This bracket holds a fibre closure off a wall or pole band, outdoors and in wet manholes, and must carry 1,000 N pulling straight down on a cable 33 mm in front of the closure's axis. Taking the axis and the closure's four downward mounting faces as datum, with y toward the wall, M5 screws sit at (±41, -23) and (±23, 13.5), the wall lies at y = 105, and its two M8 bolts are 115 mm apart on a level line. Cable tubes pass down through it (four of 25 mm diameter, 38.5 mm from the axis at 0, 180, 240 and 300°, and an oval of 55 × 29 mm at y = 34), as does an M5 earth stud with 10 mm washers at (-34, 24); it may reach 65 mm below the datum, and 20,000 are made a year.

The load hangs 105 + 33 = 138 mm from the wall, so the bracket is a cantilever under 138 N·m. Flat sheet would fold. I form 2.28 mm stainless 304 into a shallow pan with a skirt, and let each side skirt deepen into a web toward the wall.

The webs' ends are bent outward as feet, 47 mm high. Each bolt is 27 mm above the lower edge on which the foot pivots, so it takes 138,000 / 27 / 2 = 2.6 kN. The pan narrows to 94 mm there, which puts the bolts outside the webs, and the side skirts stop 9 mm above the bolts' line: a slim socket, less than 18 mm across, fits under them.

The tubes get 1 mm of clearance. A 15 mm wide slot joins the oval opening to the stud, so that the earth nuts stay clear of the sheet.

Under full load I expect about 2.5 mm of sag, with less than 1 mm staying; that is to be tested.

The model, in CadQuery:

```python
"""Mounting bracket. A shallow pan, open toward the wall; each side skirt deepens to a web, and the web's end is bent out as a foot.

Origin on the closure's axis, 58 mm below its mounting faces (MOUNT_Z); y toward the wall, z up.
"""

from math import atan2, cos, degrees, hypot, radians, sin
import cadquery as cq


def polar(r, angle):
    return r * cos(radians(angle)), r * sin(radians(angle))


PORT_D = 25
PORT_ANGLES = (180, 240, 300, 0)
PORTS = [polar(38.5, a) for a in PORT_ANGLES]
OVAL_L, OVAL_W, OVAL_Y = 55, 29, 34  # for a looped cable
MOUNT_BOSSES = [(-41, -23), (41, -23), (-23, 13.5), (23, 13.5)]
REAR_ANCHOR_X = (OVAL_L - OVAL_W) / 2
STUD_AT = (-34, 24)
MOUNT_T, MOUNT_Z, MOUNT_HALF, MOUNT_CORNER, DRAW_R, SKIRT = 2.28, 58, 60, 20, 4, 8.5
WAIST_HALF, WAIST_FROM, WAIST_TO, WALL_Y = 47, 30, 51, 105  # WALL_Y leaves room to open the clamp ring round the closure
FEET_HALF, FEET_Z, FEET_KNEE, FEET_H = 67.5, 2, 15, 47
WALL_HOLE, WALL_PITCH, WALL_Z = 9, 115, 29  # M8 wall bolts, ISO 273 medium
SIDE_Z = WALL_Z + 9  # a socket less than 18 mm across passes under the side skirts
PORT_GAP, STUD_GAP, M5_HOLE = 1, 15, 5.5


def up(z):
    return cq.Workplane("XY", origin=(0, 0, z))


def bar(a, b, width):
    """A round-ended bar between two points, on the top of the plate."""
    dx, dy = b[0] - a[0], b[1] - a[1]
    middle = ((a[0] + b[0]) / 2, (a[1] + b[1]) / 2)
    return up(MOUNT_Z).pushPoints([middle]).slot2D(hypot(dx, dy) + width, width, degrees(atan2(dy, dx)))


def rounded(corners):
    """A polygon of (x, y, corner radius)."""
    points = [c[:2] for c in corners]
    shape = cq.Sketch().polygon(points + points[:1])
    for x, y, r in corners:
        if r:
            shape = shape.vertices(cq.selectors.NearestToPointSelector((x, y, 0))).fillet(r).reset()
    return shape


def both_sides(side):
    """Corners on the +x side, followed by their mirror images."""
    return side + [(-x, *rest) for x, *rest in side[::-1]]


def mount_body(inset):
    """The solid that the bracket's outside (inset 0) or inside (inset MOUNT_T) lies on."""
    side = [(MOUNT_HALF, -MOUNT_HALF, MOUNT_CORNER), (MOUNT_HALF, WAIST_FROM, 30), (WAIST_HALF, WAIST_TO, 50),
            (WAIST_HALF, WALL_Y - MOUNT_T, MOUNT_T), (FEET_HALF + 15, WALL_Y - MOUNT_T, 8), (FEET_HALF + 15, WALL_Y + 20, 8)]
    outline = rounded(both_sides(side))
    if inset:
        outline = outline.wires().offset(-inset, mode="i").reset()
    return (
        up(FEET_Z - 10)
        .placeSketch(outline)
        .extrude(MOUNT_Z - inset - FEET_Z + 10)
        .edges(">Z")
        .fillet(DRAW_R + MOUNT_T - inset)
    )


feet_top, plate_end, front, over = FEET_Z + FEET_H, WALL_Y - 3 * MOUNT_T, -MOUNT_HALF - 1, MOUNT_Z + 1

side_view = rounded([(front, MOUNT_Z - SKIRT, 0), (MOUNT_CORNER - MOUNT_HALF, MOUNT_Z - SKIRT, 30), (0, SIDE_Z, 30), (WAIST_TO, SIDE_Z, 20),
                     (plate_end - 4, FEET_Z, 10), (WALL_Y + 1, FEET_Z, 0), (WALL_Y + 1, feet_top, 0), (plate_end, feet_top, 2),
                     (plate_end, over, 0), (front, over, 0)])
front_view = rounded(both_sides([(MOUNT_HALF, FEET_Z, 4), (FEET_HALF, FEET_KNEE, 8), (FEET_HALF, feet_top, 5), (-front, feet_top, 0), (-front, over, 0)]))

mount = (
    mount_body(0)
    .cut(mount_body(MOUNT_T))
    .intersect(cq.Workplane("YZ").placeSketch(side_view).extrude(2 * FEET_HALF, both=True))
    .intersect(cq.Workplane("XZ").placeSketch(front_view).extrude(2 * WALL_Y, both=True))
)

ports = up(MOUNT_Z).pushPoints(PORTS).circle(PORT_D / 2 + PORT_GAP).extrude(-MOUNT_T)
oval = up(MOUNT_Z).pushPoints([(0, OVAL_Y)]).slot2D(OVAL_L + 2 * PORT_GAP, OVAL_W + 2 * PORT_GAP).extrude(-MOUNT_T)
boss_holes = up(MOUNT_Z).pushPoints(MOUNT_BOSSES).circle(M5_HOLE / 2).extrude(-MOUNT_T)
stud_gap = bar(STUD_AT, (-REAR_ANCHOR_X, OVAL_Y), STUD_GAP).extrude(-MOUNT_T)  # stands clear of the earth stud and its nuts
wall_holes = (
    cq.Workplane("XZ", origin=(0, WALL_Y, WALL_Z))
    .pushPoints([(s * WALL_PITCH / 2, 0) for s in (1, -1)])
    .circle(WALL_HOLE / 2)
    .extrude(MOUNT_T, both=True)
)

result = mount.cut(ports).cut(oval).cut(boss_holes).cut(stud_gap).cut(wall_holes)
```
